The connector box on the back of the robot is a bent steel tray, 2 mm thick, with unwelded corners. At its open edge the top can flap, and the sides can spread when someone leans on it. Tie the three together there; 300 a year.

The sides' inner faces are 136 mm apart. Each has a 3.4 mm hole, 4 mm below the top's inner face and 4.5 mm from the open edge. The top has two such holes, also 4.5 mm from the edge, 36 mm either side of the middle. All four take M3 × 8 button screws from outside. Nothing may stick out of the open edge, because the box closes against a casting.

The top stands at right angles to both sides, so a square bar under its open edge, with an end against each side, can hold all three. I saw it from 8 × 8 mm bar in 6061-T6, which needs no milling.

It is 136 mm long and fits between the sides. With 8 mm across, its middle is 4 mm below the top, in line with the side holes, and its front face stays 0.5 mm inside the open edge.

Each end has an M3 thread, 7.5 mm deep. The screws reach 6 mm past the sheet, so they clamp before they bottom. The two threads for the top go right through, which is the simplest to tap. They stand 32 mm from the ends, clear of the end threads.

Four screws make the flaps one stiff frame without welding, and the bar comes out again if the box must be opened up.

The model, in CadQuery:

```python
"""Box bar, drawn where it stands on the robot: x from the upright axis on which the robot turns, y from the box's middle, z up from the underside of the robot's base.
The box's open edge is at x = 121 and faces -x; the top's inner face is at z = 158."""

import math
import cadquery as cq

BOX_W = 140
BOX_H = 160
BOX_T = 2
BOX_BAR, BOX_BAR_X, BOX_BAR_SCREWS = 8, 125.5, (-36, 36)  # a square bar ties the box's top to its sides
PITCH = {3: 0.5, 4: 0.7, 5: 0.8, 6: 1, 8: 1.25, 10: 1.5}


def tapped(d, depth):
    """A profile of (r, depth) for a tapped hole: the thread, then the drill's end and its tip."""
    r, drill = d / 2, (d - PITCH[d]) / 2
    deep = depth + 2.5 * PITCH[d]
    tip = drill / math.tan(math.radians(70))
    return [(0, 0), (r, 0), (r, depth), (drill, depth), (drill, deep), (0, deep + tip)]


BOX_BAR_Z, BOX_INSIDE = BOX_H - BOX_T - BOX_BAR / 2, BOX_W / 2 - BOX_T

near = (
    cq.Workplane("XY", origin=(BOX_BAR_X, -BOX_INSIDE, BOX_BAR_Z))
    .polyline(tapped(3, 7.5))
    .close()
    .revolve(360, (0, 0, 0), (0, 1, 0))
)
far = near.mirror("XZ")

bar = (
    cq.Workplane("XY", origin=(BOX_BAR_X, 0, BOX_BAR_Z))
    .box(BOX_BAR, 2 * BOX_INSIDE, BOX_BAR)
    .faces(">Z")
    .workplane(origin=(BOX_BAR_X, 0, 0))
    .pushPoints([(0, y) for y in BOX_BAR_SCREWS])
    .hole(3)
    .cut(near)
    .cut(far)
)

result = bar
```
